Clear guard behind a live four-pole switch, seen when the cabinet's rear cover is off. It must stop a 12 mm finger at the back, over the top and on the drive side, yet let 450 W of warm air circulate.

Datum: switch centre for x (toward the side wall) and z (up); pillar ends for y (forward).

- M8 pillars: x ±120, z 40 and −215.
- M6 nuts in a rail: x ±120, z −568, y 0.
- Three rests for the top: z 267, y 152.
- Front screen's top: starts at y 211, laps over yours.
- Drive side: stay with an M6 nut at x −269, y 159, z 246. Two 45 mm angles cross there, tops at z 65 and −190, from y 131; 12 mm cables hang under the lower.
- Side wall: x 276. Three 30 mm angles start at x 239, tops at z 62, −193 and −553. Plates welded into the upper two at y −10 close them to fingers; the lowest lies under the cable shields, which close the underside.

The guard warms by 50 K. 200 a year.

The guard must be clear, tough and flame-retardant, so it is 2 mm polycarbonate (V0), cut flat and bent hot over a form. No mould is needed for 200 a year.

One sheet makes three sides. The back is 849 mm high and reaches to 6 mm from the side wall. The top folds forward over the rests to y 229, 18 mm under the front screen's. A flange closes the drive side up to y 172. Notches with 3 mm of clearance pass the angles and cables.

Air passes through two rows of 24 upright slots, 100 × 8 mm, low down and near the top, so that warm air rises out. A finger does not fit 8 mm.

Polycarbonate grows by about 0.065 mm per metre and kelvin. From the upper pillars to the foot, 608 mm, that makes 2 mm at 50 K. The foot's holes are therefore slots with 3 mm of extra length; the pillar holes are plain 9 mm.

CAD program (CadQuery, mm):

```python
"""Rear screen. The notches pass the switch rails, and under the lower one the voltage taps.
x and z run from the switch's centre, y from the middle of the sheet's thickness, 1 mm behind the pillar ends."""

import cadquery as cq

WIDTH = 800  # over the roof; the depth is the same
SKIN = WIDTH / 2 - 2  # the door's outer face
PANEL_HOLE = 7
SIDE_RAIL = 30
SIDE_X = 359
GRID = 25
SWITCH_X, SWITCH_Z, POLE_PITCH = 120, 950, 120
DECK_PITCH, MAINS_Y = 90, -40
BAR_T = 10
ARCH_Z = 210
SLEEVE_T = 0.5
CLAMP = (496, 25, 18)
CLAMP_NOTCH = 5
CLAMP_DROP = 215
CLAMP_OUT = CLAMP[2] + BAR_T / 2 + SLEEVE_T - CLAMP_NOTCH  # from the bar's middle to the clamp's back
ROD_XS = [-POLE_PITCH, 0, POLE_PITCH]
PLATE_T = 4
BASE_Y = MAINS_Y - DECK_PITCH / 2
MOUNT_Y = BASE_Y - PLATE_T
ANGLE = 45
ANGLE_T = 2.5
ANGLE_GAUGE = 25
MOUNT_RISE = 40
MOUNT_ZS = [SWITCH_Z - CLAMP_DROP, SWITCH_Z + MOUNT_RISE]
CABLE_RAIL, CABLE_RAIL_Z, CABLE_RAIL_BOLT = (40, 30), 400, 7.5
CABLE_RAIL_YS = [(k + 0.5) * GRID - CABLE_RAIL_BOLT for k in (-10, -5, 0, 6)]  # one on each side of every row of cables
CLEAT_DROP = 18
SCREEN_T, SCREEN_XS, SCREEN_HOOD = 2, (-270, 270), 230
SCREEN_INS = (CABLE_RAIL_YS[0] - CABLE_RAIL[0] / 2, CABLE_RAIL_YS[-1] + CABLE_RAIL[0] / 2)  # their inner faces lie on the outer cable rails
SCREEN_GAP, TAPS_D = 3, 12  # round the drive, the rails and the bundle of voltage taps
VENT, VENT_PITCH, VENT_COUNT = (100, 8), 20, 24  # too narrow for a finger, IP2X
REAR_VENT_ZS = (-475, 180)
STAY_SCREW_YS = (-106, -70)
STAY_SCREW_Z = 246
SCREEN_GROWTH = 3  # slots let the warm sheets grow
HOOD_REST_L = 30
NUT_H = {4: 3.2, 5: 5.1, 6: 5.2, 8: 6.8, 12: 10.8, 22: 5}
CLEAR = {3: 3.4, 4: 4.5, 5: 5.5, 6: 6.6, 8: 9, 10: 11, 12: 13.5}
ROD_WASHER_T = 2


def patch(xs, ys, r):
    """A rectangle between two x and two y, with the corner radius r."""
    return (
        cq.Sketch()
        .push([(sum(xs) / 2, sum(ys) / 2)])
        .rect(abs(xs[1] - xs[0]), abs(ys[1] - ys[0]))
        .reset()
        .vertices()
        .fillet(r)
    )


REAR_FIXINGS = [(x, z) for z in (MOUNT_RISE, -CLAMP_DROP) for x in ROD_XS[::2]]
REAR_SCREEN_Y = SCREEN_INS[0] - SCREEN_T / 2
HOOD_Z = ARCH_Z + CLAMP_OUT + ROD_WASHER_T + NUT_H[8] + HOOD_REST_L + SCREEN_T / 2
RAIL_TOPS = [z + ANGLE_GAUGE - SWITCH_Z for z in MOUNT_ZS]

# The screen's hood and its flange on the drive's side meet the other screen's;
# the wall closes the far side, and the cable shields the underside.
near, far = SCREEN_XS
floor = CABLE_RAIL_Z - SWITCH_Z
relief = 2 * SCREEN_T
half = SCREEN_T / 2
bend = half + SCREEN_T  # from the sheet's middle to the end of the bend; the inside radius is SCREEN_T
flange_end = MOUNT_Y - ANGLE_T - 1 - REAR_SCREEN_Y

hooded = (
    cq.Workplane("YZ", origin=(near + relief, 0, 0))
    .moveTo(-half, floor - CABLE_RAIL[1])
    .lineTo(-half, HOOD_Z - bend)
    .tangentArcPoint((bend, HOOD_Z + half), relative=False)
    .lineTo(SCREEN_HOOD, HOOD_Z + half)
    .lineTo(SCREEN_HOOD, HOOD_Z - half)
    .lineTo(bend, HOOD_Z - half)
    .tangentArcPoint((half, HOOD_Z - bend), relative=False)
    .lineTo(half, floor - CABLE_RAIL[1])
    .close()
    .extrude(far - near - relief)
)
flanged = (
    cq.Workplane("XY", origin=(0, 0, floor + relief))
    .moveTo(near - half, flange_end)
    .lineTo(near - half, bend)
    .tangentArcPoint((near + bend, -half), relative=False)
    .lineTo(0, -half)
    .lineTo(0, half)
    .lineTo(near + bend, half)
    .tangentArcPoint((near + half, bend), relative=False)
    .lineTo(near + half, flange_end)
    .close()
    .extrude(HOOD_Z - floor - 2 * relief)
)
piece = hooded.union(flanged)

for top in (floor, *RAIL_TOPS):
    notch = patch(
        (SIDE_X - SCREEN_GAP - SWITCH_X, SKIN),
        (top - ANGLE_T - SIDE_RAIL - SCREEN_GAP, top - ANGLE_T + SCREEN_GAP),
        3,
    )
    piece = piece.cut(cq.Workplane("XZ").placeSketch(notch).extrude(1000, both=True))

vents = (
    cq.Workplane("XZ")
    .pushPoints([((k - (VENT_COUNT - 1) / 2) * VENT_PITCH, z) for k in range(VENT_COUNT) for z in REAR_VENT_ZS])
    .slot2D(VENT[0], VENT[1], 90)
    .extrude(1000, both=True)
)
fixings = cq.Workplane("XZ").pushPoints(REAR_FIXINGS).circle(CLEAR[8] / 2).extrude(1000, both=True)
stay_hole = (
    cq.Workplane("YZ", origin=(near, 0, 0))
    .moveTo(STAY_SCREW_YS[0] - REAR_SCREEN_Y, STAY_SCREW_Z)
    .circle(CLEAR[8] / 2)
    .extrude(relief, both=True)
)
cleat_slots = (
    cq.Workplane("XZ")
    .pushPoints([(x, floor - CLEAT_DROP) for x in ROD_XS[::2]])
    .slot2D(SCREEN_GROWTH + PANEL_HOLE, PANEL_HOLE, 90)
    .extrude(1000, both=True)
)
piece = piece.cut(vents).cut(fixings).cut(stay_hole).cut(cleat_slots)


def notch_flange(body, ys, zs):
    """Cuts a notch in the flange of the screen."""
    notch = patch(ys, (zs[0] - SCREEN_GAP, zs[1] + SCREEN_GAP), 3)
    return body.cut(
        cq.Workplane("YZ", origin=(SCREEN_XS[0], 0, 0)).placeSketch(notch).extrude(2 * SCREEN_T, both=True)
    )


for top in RAIL_TOPS:
    piece = notch_flange(piece, (MOUNT_Y - ANGLE - SCREEN_GAP - REAR_SCREEN_Y, WIDTH), (top - ANGLE_T, top))
piece = notch_flange(
    piece,
    (MOUNT_Y - ANGLE_T - TAPS_D - SCREEN_GAP - REAR_SCREEN_Y, WIDTH),
    (RAIL_TOPS[0] - ANGLE - TAPS_D, RAIL_TOPS[0] - ANGLE),
)

result = piece
```
